At a robot's elbow, this lever joins two levelling links and keeps the load level while the arms move. Distances run to the right of the robot's middle plane, angles from level ahead of the elbow axis. It turns on two taper roller bearings, 55 × 90 × 23 mm, on a journal whose shoulder stops the inner one at 192 mm; a nut cover beside it ends at 178 mm. A shaft seal, 65 × 90 × 10 mm, closes the hub's inner end, and a pressed-in cap, 90 mm across, its outer end, over the journal's end at 312 mm. The rear link's pin sits 450 mm from the axis at 158°, on a face looking outwards at 327 mm. The front link's pin sits 450 mm out at 40°, on a face looking inwards at 186 mm. Both pins have 40 mm shanks, 48 mm long, and the links run 25.5 mm off those faces. Link forces reach 9 kN in front and 8 kN behind. Its weight rides on the lower arm. It is hosed down, and 1,000 are made yearly.

Forces are moderate and the weight is carried at arm's length, so the lever is aluminium A356, sand-cast, with hub and pin seats bored from both sides.

The two pins face opposite ways, 141 mm apart. A flat plate would need a tall boss on each, so the plate is kinked: its rear wing leans out and its front wing in. It is 46 mm thick, with pockets from both faces that leave a 16 mm web.

The links pull in different planes, which tips the hub with up to 9 × 0.085 + 8 × 0.108 = 1.6 kN m. The bearings stand back to back against a 60 mm lip, their middles 83 mm apart, so each takes about 20 kN. The lip's cored hole alone would foul their cages: it is 72 mm wide behind the inner bearing and 75 mm behind the outer, where the cages need 81 mm. The lip is therefore bored out to 81 mm, 4 mm deep, at both ends.

Aluminium may let a pressed pin work loose. Each seat is therefore also faced behind, for a washer and screw that draw the pin onto its collar.

The model, in build123d:

```python
"""The levelling lever. The elbow's axis is y, which runs left from the robot's middle plane, so the lever lies at negative y; x points ahead and z up."""

import math
from collections import namedtuple
from functools import cache
from build123d import *

LEVER, REAR_LEVER_ANGLE, FRONT_LEVER_ANGLE = 450, 158, 40  # short sides of the two levelling parallelograms
TIGHT = 0.02  # N7: off the bore that holds a bearing's outer ring
SEAL_LEAD = 1
DRAFT, STOCK = 0.025, 3
EDGE_BREAK = 0.5
REAR_PIN_Y = 327
FRONT_PIN_Y = 186
TRIANGLE_IN, TRIANGLE_OUT, TRIANGLE_FACE, TRIANGLE_THICK = 180, 320, 300, 46
COARSE = {3: 0.5, 4: 0.7, 5: 0.8, 6: 1, 8: 1.25, 10: 1.5, 12: 1.75, 16: 2, 20: 2.5, 24: 3}  # ISO 261
FLIP = Rot(180, 0, 0)
CUT = Mode.SUBTRACT
Cut = namedtuple("Cut", "kind places size depth inner reach pitch lead", defaults=(0, 0, 0, 0.8))


def polar(radius, degrees, centre=(0, 0)):
    return centre[0] + radius * math.cos(math.radians(degrees)), centre[1] + radius * math.sin(math.radians(degrees))


def side(way, y, at=(0, 0)):
    """A place at (x, z) on a face that looks left (way 1) or right (-1), y from the middle plane."""
    return Plane((at[0], way * y, at[1]), x_dir=(1, 0, 0), z_dir=(0, way, 0)).location


def lift(z):
    return Pos(0, 0, z)


def tap_drill_depth(cut):
    return cut.depth + 2 * (cut.pitch or COARSE[cut.size])


def turned(outside, bore=()):
    """A solid of revolution about z from rows of (diameter, z), both with z rising."""
    low, high = outside[0][1], outside[-1][1]
    inner = [(d / 2, z) for d, z in bore]
    if not bore or bore[0][1] > low:
        inner = [(0, low), *([(0, bore[0][1])] if bore and bore[0][0] else []), *inner]
    if not bore or bore[-1][1] < high:
        inner = [*inner, *([(0, bore[-1][1])] if bore and bore[-1][0] else []), (0, high)]
    with BuildPart() as body:
        with BuildSketch(Plane.XZ):
            Polygon(*[(d / 2, z) for d, z in outside], *inner[::-1], align=None)
        revolve(axis=Axis.Z)
    return body.part


def drill_point(d):
    return d / 2 * math.tan(math.radians(20))


def machine(cuts):
    """Takes a machining table out of the piece that is being built."""
    tools = []
    for cut in cuts:
        d, deep = cut.size, cut.depth
        if cut.kind in ("pad", "slot"):
            with BuildSketch() as pad:
                RectangleRounded(*d, cut.inner - 0.01)
            tool = Solid.extrude(pad.face(), (0, 0, deep + 1))
        elif cut.kind == "face":
            tool = turned([(d, 0), (d, deep + 1)])
        elif cut.kind == "groove":
            tool = tube(d + cut.inner, d - cut.inner, -deep, 1)
        elif cut.kind == "undercut":
            tool = tube(d, 0, -deep, cut.inner - deep)
        elif cut.kind == "lead":
            tool = turned([(d - 2, -deep - 1), (d + 2 * deep, 0)])
        elif cut.kind == "rim":
            tool = turned([(d + 2, -deep - 0.5), (d + 2, 1)], [(d + 1, -deep - 0.5), (d - 2 * deep - 2, 1)])
        elif cut.kind == "bore" and cut.lead:
            tool = turned([(d, -deep), (d, -cut.lead), (d + 2 * cut.lead, 0)])
        elif cut.kind in ("bore", "recess", "ream"):
            tool = turned([(d, -deep), (d, 1)])
        elif cut.kind == "drill":
            tool = turned([(0.02, -deep - drill_point(d)), (d, -deep), (d, 2)])
        else:
            core, end = d - (cut.pitch or COARSE[d]), tap_drill_depth(cut)
            tool = turned([(0.02, -end - drill_point(core)), (core, -end), (core, -deep), (d, -deep), (d, 2)])
        tools += [tool.moved(place) for place in cut.places]
    if tools:
        add(tools, mode=CUT)


def outline(*corners):
    """A face through corners (x, y) or (x, y, radius)."""
    points, edges, ends = [Vector(c[:2]) for c in corners], [], []
    for k, (corner, p) in enumerate(zip(corners, points)):
        a, b = (points[k - 1] - p).normalized(), (points[(k + 1) % len(points)] - p).normalized()
        r, half = corner[2] if len(corner) > 2 else 0, math.radians(a.get_angle(b)) / 2
        ends.append((p + a * (r / math.tan(half)), p + (a + b).normalized() * (r / math.sin(half) - r), p + b * (r / math.tan(half))) if r else (p, None, p))
    for (start, middle, end), following in zip(ends, ends[1:] + ends[:1]):
        edges += [Edge.make_three_point_arc(start, middle, end)] if middle is not None else []
        edges.append(Edge.make_line(end, following[0]))
    face = Face(Wire(edges))
    return face if face.normal_at().Z > 0 else -face


def belt(circles, inset=0):
    """The outline of a band laid anticlockwise round circles (x, y, radius); it runs inside those of negative radius."""
    circles, spans, edges = [(Vector(x, y), r - inset) for x, y, r in circles], [], []
    for (a, ra), (b, rb) in zip(circles, circles[1:] + circles[:1]):
        angle = math.atan2((b - a).Y, (b - a).X) - math.acos((ra - rb) / (b - a).length)
        spans.append(angle)
    on = lambda circle, angle: circle[0] + Vector(math.cos(angle), math.sin(angle)) * circle[1]
    for k, circle in enumerate(circles):
        sweep = (spans[k] - spans[k - 1]) % math.tau - math.tau * (circle[1] < 0)
        edges.append(Edge.make_three_point_arc(*(on(circle, spans[k - 1] + sweep * t) for t in (0, 0.5, 1))))
        edges.append(Edge.make_line(on(circle, spans[k]), on(circles[(k + 1) % len(circles)], spans[k])))
    return Wire(edges)


def slab(circles, low, high, widest=None, edges=(0, 0), plane=Plane.XY, draft=DRAFT):
    """A cast plate with a belt's outline between two levels of a plane, drafted away from its widest level, with rounded edges."""
    widest = (low + high) / 2 if widest is None else widest
    levels = sorted({low, high, min(max(widest, low), high)})
    body = Solid.make_loft([belt(circles, abs(z - widest) * draft).moved(lift(z)) for z in levels], ruled=True)
    for z, radius in zip((low, high), edges):
        if radius:
            body = body.fillet(radius, [e for e in body.edges() if abs(e.center().Z - z) < 1e-3])
    return body.moved(plane.location)


def cheek(circles, y0, y1, widest=None, edges=(0, 0), draft=DRAFT):
    """A slab with an outline in (x, z), from y0 to y1."""
    (y0, e0), (y1, e1) = sorted(zip((y0, y1), edges))
    return slab(circles, -y1, -y0, None if widest is None else -widest, (e1, e0), Plane.XZ, draft)


def oblong(x0, x1, y0, y1, r):
    return [(x0 + r, y0 + r, r), (x1 - r, y0 + r, r), (x1 - r, y1 - r, r), (x0 + r, y1 - r, r)]


def boss(place, d, length, edge=3, draft=DRAFT):
    """A drafted round boss, d across at its face, that reaches back by length."""
    body = turned([(d + 2 * length * draft, -length), (d, 0)]).solid()
    return (body.fillet(edge, [body.edges().sort_by(Axis.Z)[-1]]) if edge else body).moved(place)


def barrel(at, d, y0, y1, widest=0, edge=3):
    """A cast hub along y, drafted both ways from its widest level."""
    grow = 2 * DRAFT * max(y1 - widest, widest - y0)
    body = turned([(d, y0), (d + grow, widest), (d, y1)]).solid()
    rims = [e for e in body.edges().filter_by(GeomType.CIRCLE) if abs(e.radius - d / 2) < 1e-3]
    return (body.fillet(edge, rims) if edge else body).moved(side(1, 0, at))


def tube(outer, inner, low, high):
    return turned([(outer, low), (outer, high)], [(inner, low), (inner, high)] if inner else ())


def prism(face, low, high, plane=Plane.XY):
    return Solid.extrude(face.moved(plane.offset(low).location), plane.z_dir * (high - low))


REAR_LEVER, FRONT_LEVER = polar(LEVER, REAR_LEVER_ANGLE), polar(LEVER, FRONT_LEVER_ANGLE)
PIN_LONG, PIN_WASHER = 48, (56, 8)
PIN_BACK = lift(-PIN_LONG - 1) * FLIP  # behind a pivot pin, where its washer bears
TRIANGLE_PINS = [side(-1, REAR_PIN_Y, REAR_LEVER), side(1, -FRONT_PIN_Y, FRONT_LEVER)]
TRIANGLE_LIP = (215, 275)  # the cups of its two bearings stand back to back on it
TRIANGLE_CUTS = [
    Cut("face", [side(-1, TRIANGLE_OUT)], 126, STOCK, 70, 15),
    Cut("bore", [side(-1, TRIANGLE_OUT)], 90 - TIGHT, TRIANGLE_OUT - TRIANGLE_LIP[1], 70, 12),
    Cut("face", [side(1, -TRIANGLE_IN)], 126, STOCK, 70),
    Cut("bore", [side(1, -TRIANGLE_IN)], 90 - TIGHT, TRIANGLE_LIP[0] - TRIANGLE_IN, 70, lead=SEAL_LEAD),
    Cut("recess", [side(-1, TRIANGLE_LIP[1]), side(1, -TRIANGLE_LIP[0])], 81, 4, 72, 60),  # in the lip's ends, for the bearings' cages
    Cut("face", TRIANGLE_PINS, 94, STOCK, 28, 15),
    Cut("bore", TRIANGLE_PINS, 40, 52, 30, 15),
    Cut("rim", TRIANGLE_PINS, 86, EDGE_BREAK),
    Cut("rim", [side(-1, TRIANGLE_OUT), side(1, -TRIANGLE_IN)], 116, EDGE_BREAK),
    Cut("face", [pin * PIN_BACK for pin in TRIANGLE_PINS], PIN_WASHER[0] + 2, 10, 28, 15),
]


def triangle_plate(under, thick):
    """The kinked plate, from so far under its outer face: the rear wing leans out, the front wing in."""
    face = [(-500, -REAR_PIN_Y + 2), (-140, -TRIANGLE_FACE), (55, -TRIANGLE_FACE), (330, -238), (420, -238)]
    return prism(outline(*[(x, y + under) for x, y in face], *[(x, y + under + thick) for x, y in face[::-1]]), -100, 400)


@cache
def triangle_skin():
    rim = [(0, 0, 52), (*FRONT_LEVER, 30), (40, 650, -420), (-110, 130, 112), (*REAR_LEVER, 32)]
    pockets = [[(105, 118, 14), (262, 246, 12), (95, 206, 14)], [(-175, 112, 16), (-180, 196, 16), (-345, 170, 12)]]
    with BuildPart() as triangle:
        add(cheek(rim, -340, -170, -277) & triangle_plate(0, TRIANGLE_THICK))
        for pocket in pockets:
            add(cheek(pocket, -340, -200, -340) & triangle_plate(-5, 20), mode=CUT)
            add(cheek(pocket, -320, -170, -170) & triangle_plate(TRIANGLE_THICK - 15, 20), mode=CUT)
        add(cheek(oblong(-72, -12, 150, 190, 8), -TRIANGLE_FACE - 1, 30 - TRIANGLE_FACE, -TRIANGLE_FACE - 1, draft=0.1), mode=CUT)
        add(cheek(oblong(-125, 45, 78, 205, 20), 24 - TRIANGLE_FACE, -240, -240, draft=0.1), mode=CUT)
        add(barrel((0, 0), 116, -TRIANGLE_OUT - STOCK, STOCK - TRIANGLE_IN, -277, 0))
        add(barrel(REAR_LEVER, 86, -REAR_PIN_Y - STOCK, -268, -277, 2))
        add(barrel(FRONT_LEVER, 86, -250, STOCK - FRONT_PIN_Y, -240, 2))
        add(boss(side(1, -240, FRONT_LEVER), 62, 12, 2, 0.15), mode=CUT)
    return triangle.part


def triangle_cores():
    return [barrel((0, 0), 69, -350, -150, -277, 0), barrel(REAR_LEVER, 30, -355, -245, -277, 0), barrel(FRONT_LEVER, 29, -300, -160, -277, 0)]


with BuildPart() as triangle:
    add(triangle_skin())
    add(triangle_cores(), mode=CUT)
    machine(TRIANGLE_CUTS)

result = triangle.part
```
